On the flank of a robot cleaner's bumper, this part closes the opening through which an infrared laser sensor ranges along the wall, keeping dust out and the sensor out of sight. Measured from the robot's vertical axis and the floor, the bumper's inside face is a cone of 171.6 mm radius at 52.5 mm height, leaning in 0.6 degrees toward the top; the opening there is an upright slot with round ends, 17 wide and 35 high, centred at 52.5. The sensor's flat face stands 165 mm from the axis, with its eyes at 43.5 and 61.5 mm height, and needs 3 mm free in front for the bumper's travel; the bumper hits furniture at up to 0.37 m/s, and 200,000 windows are needed a year.

The pane must pass infrared and look black, so I mould it in a polycarbonate grade that does both, in a polished cavity.

It goes behind the bumper's wall rather than flush with the outside, so the wall takes the scrapes. Both faces follow the bumper's cone, which gives an even bond line and a constant 1.6 mm of thickness for the beam. A flat pane would touch the curved wall only along its edges.

The outline is a 24 × 42 mm slot shape. That leaves about 3.4 mm of overlap all round the opening for adhesive, and keeps the rim out of both beams. Its inner face lies near 170 mm from the axis, about 5 mm from the sensor, so the 3 mm of travel is free. The edge has 1 degree of draft to leave the mould.

The part in CadQuery (millimetres):

```python
"""Side window. Built facing +x, with z up from the floor on the robot's axis; on the robot it stands turned 16.5 degrees about that axis, from the right toward the front."""

from math import radians, tan
import cadquery as cq

DRAFT = 0.6
BODY_R, TOP = 175, 88
SKIRT_Z = 17
BUMPER_T = 3
EYE_W = 21
EYE_H = 39
EYE_Z = 52.5
PANE_T = 1.6


def skin_r(z, depth=0):
    return BODY_R - (z - SKIRT_Z) * tan(radians(DRAFT)) - depth


def skin(d0, d1):
    """The layer from d0 to d1 under the round wall's outside."""
    return (
        cq.Workplane("YZ")
        .polyline([(skin_r(0, d0), 0), (skin_r(TOP, d0), TOP), (skin_r(TOP, d1), TOP), (skin_r(0, d1), 0)])
        .close()
        .revolve(360, (0, 0, 0), (0, 1, 0))
    )


window = (
    cq.Workplane("YZ", origin=(BODY_R - 7, 0, EYE_Z))
    .slot2D(EYE_H + 3, EYE_W + 3, 90)
    .extrude(7, taper=1)
    .intersect(skin(BUMPER_T, BUMPER_T + PANE_T))
)

result = window
```
